At the connection end of an eight-pole stator, this piece insulates the rear half of the slots, guides the leads that cross from coil to coil, and carries a wiring board. With the stack's end face as datum, the slots reach 16.5 mm down to mid-stack, run out to an octagon 50 mm across flats and lie between necks 5 mm wide; the coils start 20.4 mm from the axis and rise to 4.75 mm, each with a start lead that comes in from the outside close to the stack. The pole shoes' backs slope from 19.85 mm out at the neck to tips 19.2 mm from the axis, and a 1.8 mm needle winds the coils through the mouths between them, 2.3 mm wide at the bore; the bell round the end turns leaves an octagon 51.8 mm across flats at the stack. The board, 1 mm thick, lies at 7.5 mm with two 1.3 mm holes 25.75 mm from the axis, 22.5° either side of the top pole, and its lower edge is 19.6 mm above the axis; expect class B heat, a 500 V test and 20,000 pieces a year.

Insulation, wire guides and board support all fit in one moulding of glass-filled nylon. Its liners are 0.9 mm thick and 16.4 mm long, drafted half a degree.

Crossing leads need something to run behind, so a post stands in each of the eight outer corners. Six are 5.6 mm high. The two beside the top pole rise to 7.5 mm and carry the board, and a rest 6 mm wide on that pole's lip supports its lower edge. The board thus lies on three points, about 2.7 mm over the coils.

Studs of 1.2 mm on the two tall posts pass the board's holes and are heat-staked to 2.3 mm heads, which needs no screws near live joints. At each pole the rim is notched 7 mm wide, down to the 0.9 mm end plate, to let the start lead in low.

The part in build123d (millimetres):

```python
"""Rear insulator, drawn with its studs staked. It is moulded as with staked = False: plain studs, 3.0 high, that pass the board's holes."""

from functools import cache
from math import atan2, cos, degrees, hypot, radians, sin, tan
from build123d import *

SHEET_T, STATOR_SHEETS = 0.5, 66
STACK_L = STATOR_SHEETS * SHEET_T
POLES, POLE_TEETH, TOOTH_PITCH, BORE_D = 8, 6, 6.9, 35
TOOTH_W = 0.9
NECK_W, NECK_START, SHOE_R, YOKE, SLOT_R = 5, 19.85, 19.2, 50, 1
POLE_ANGLE = 360 / POLES
SHOE_ANGLE = (POLE_TEETH - 1) * TOOTH_PITCH / 2 + degrees(TOOTH_W / BORE_D)
LINER_T, LINER_PLAY, LINER_DRAFT, LINER_L = 0.9, 0.05, 0.5, STACK_L / 2 - 0.1
INSULATOR_RIM, RIM_H, POLE_LIP_T, POLE_LIP_H, MOUTH_W = 50.3, 3, 0.95, 5.6, 2.4
POST_R, POST_T, POST_W, LEAD_NOTCH_W = 25.75, 1.4, 2.8, 7  # the posts stand in the rim's corners, beyond the needle's tip
STUD_D, STUD_HEAD_D, STUD_HEAD_H, REST_W = 1.2, 2.3, 0.55, 6
COIL_START = 20.4
TERMINAL_T = 1
TERMINAL_H = 7.5  # 2.7 over the end turns; the joints are trimmed to 1.2 on either face and sealed with insulating varnish
BASE = (Align.CENTER, Align.CENTER, Align.MIN)


def polar(radius, angle):
    return radius * cos(radians(angle)), radius * sin(radians(angle))


def turned(point, angle):
    return polar(hypot(*point), degrees(atan2(point[1], point[0])) + angle)


def lean(height, angle):
    return height * tan(radians(angle))


STUDS = [polar(POST_R, 90 + side * POLE_ANGLE / 2) for side in (-1, 1)]


def rounded_outline(corners, z=0):
    """A closed sketch at height z through corners (x, y, radius)."""
    with BuildSketch(Plane.XY.offset(z)) as outline:
        Polygon(*[c[:2] for c in corners], align=None)
        for radius in sorted({c[2] for c in corners} - {0}):
            spots = [c[:2] for c in corners if c[2] == radius]
            fillet([v for v in outline.vertices() if any(hypot(v.X - x, v.Y - y) < 1e-4 for x, y in spots)], radius)
    return outline.sketch


def octagon_corners(across, radius):
    return [(*polar(across / 2 / cos(radians(POLE_ANGLE / 2)), POLE_ANGLE * (k + 0.5)), radius) for k in range(POLES)]


SHOE_TIP = polar(SHOE_R, SHOE_ANGLE)
SHOE_SLOPE = (NECK_START - SHOE_TIP[0]) / (SHOE_TIP[1] - NECK_W / 2)


def shoe_back(across, inset):
    """The point on the back of the +x pole's shoe that lies so far across, on a line inset into the slot."""
    return NECK_START - (across - NECK_W / 2) * SHOE_SLOPE + inset * hypot(1, SHOE_SLOPE), across


def slot_corners(inset=0):
    """The winding slot that follows the pole on +x, drawn inset from the iron."""
    half, neck, yoke = tan(radians(POLE_ANGLE / 2)), NECK_W / 2 + inset, YOKE / 2 - inset
    radius = max(SLOT_R - inset, 0.2)
    middle = shoe_back(0, inset)[0] / (1 + SHOE_SLOPE * half)
    side = [(*shoe_back(neck, inset), radius), (yoke, neck, radius)]
    other = [(*turned((x, -y), POLE_ANGLE), r) for x, y, r in side[::-1]]
    return [(middle, middle * half, 0), *side, (yoke, yoke * half, radius), *other]


@cache
def insulator_window():
    """The room for wire in one slot, with its mouth, over the insulator's whole height."""
    inset, top = LINER_PLAY + LINER_T, TERMINAL_H
    with BuildPart() as window:
        loft([rounded_outline(slot_corners(inset - lean(z, LINER_DRAFT)), z) for z in (-LINER_L, top)], ruled=True)
        with BuildSketch(Plane.XY.offset(top)):
            with Locations(Location((*polar(SHOE_R + 0.2, POLE_ANGLE / 2), 0), POLE_ANGLE / 2)):
                Rectangle(3, MOUTH_W + 2 * lean(top + LINER_L, LINER_DRAFT))
        extrude(amount=-top - LINER_L, taper=LINER_DRAFT)
    return window.part


@cache
def insulator_liner():
    """The outside of one slot's liner."""
    with BuildPart() as liner:
        loft([rounded_outline(slot_corners(LINER_PLAY - lean(z, LINER_DRAFT)), z) for z in (-LINER_L, 0)], ruled=True)
    return liner.part


@cache
def insulator_shell():
    """Lines half the length of all eight slots."""
    with BuildPart() as lip:
        tip, inner = SHOE_TIP[1] + 0.5, COIL_START - POLE_LIP_T
        half = [(COIL_START, tip), shoe_back(tip, -0.1), (inner, (shoe_back(0, -0.1)[0] - inner) / SHOE_SLOPE)]
        extrude(rounded_outline([(x, y, 0) for x, y in half] + [(x, -y, 0) for x, y in half[::-1]]), POLE_LIP_H, dir=(0, 0, 1), taper=LINER_DRAFT)
    with BuildPart() as shell:
        # End plate with its rim
        extrude(rounded_outline(octagon_corners(INSULATOR_RIM, SLOT_R)), RIM_H, taper=LINER_DRAFT)
        extrude(rounded_outline(octagon_corners(YOKE - 2 * LINER_T - 0.2, 0.2), LINER_T), RIM_H, taper=-LINER_DRAFT, mode=Mode.SUBTRACT)
        Cylinder(COIL_START - 0.1, RIM_H, align=BASE, mode=Mode.SUBTRACT)
        # Slot liners and pole lips, opened for the wire
        with PolarLocations(0, POLES):
            add(insulator_liner())
            add(lip.part)
            add(insulator_window(), mode=Mode.SUBTRACT)
    return shell.part


def corner_post(height):
    """Rises from the outer corner of the slot on +x; its back follows the rim."""
    front, back = POST_R - POST_T / 2, POST_R + POST_T / 2
    side = [(front, POST_W / 2 - 0.4, 0.2), (back - lean(POST_W / 2, POLE_ANGLE / 2), POST_W / 2, 0.2)]
    with BuildPart() as post:
        extrude(rounded_outline([*((x, -y, r) for x, y, r in side), (back, 0, 0.5), *side[::-1]], height), -height - LINER_L, taper=-LINER_DRAFT)
    return post.part


staked = True

post, board_post = corner_post(POLE_LIP_H), corner_post(TERMINAL_H)
with BuildPart() as insulator:
    add(insulator_shell())
    with PolarLocations(0, POLES - 2, 90 + 1.5 * POLE_ANGLE, 360 - 2 * POLE_ANGLE):
        add(post)
    with PolarLocations(0, 2, 90 - POLE_ANGLE / 2, 2 * POLE_ANGLE):
        add(board_post)
    with BuildSketch(Plane.XY.offset(POLE_LIP_H)):
        with Locations((0, COIL_START - POLE_LIP_T / 2)):
            Rectangle(REST_W, POLE_LIP_T - 2 * lean(POLE_LIP_H, LINER_DRAFT))
    extrude(amount=TERMINAL_H - POLE_LIP_H, taper=LINER_DRAFT)
    with BuildSketch(Plane.XY.offset(LINER_T)):
        with PolarLocations(YOKE / 2, POLES):
            Rectangle(4, LEAD_NOTCH_W)
    extrude(amount=RIM_H, taper=-LINER_DRAFT, mode=Mode.SUBTRACT)
    with Locations((0, 0, TERMINAL_H)), Locations(*STUDS):
        Cylinder(STUD_D / 2, TERMINAL_T + (0 if staked else STUD_HEAD_H * (STUD_HEAD_D / STUD_D) ** 2), align=BASE)
        if staked:
            with Locations((0, 0, TERMINAL_T)):
                Cylinder(STUD_HEAD_D / 2, STUD_HEAD_H, align=BASE)

result = insulator.part
```
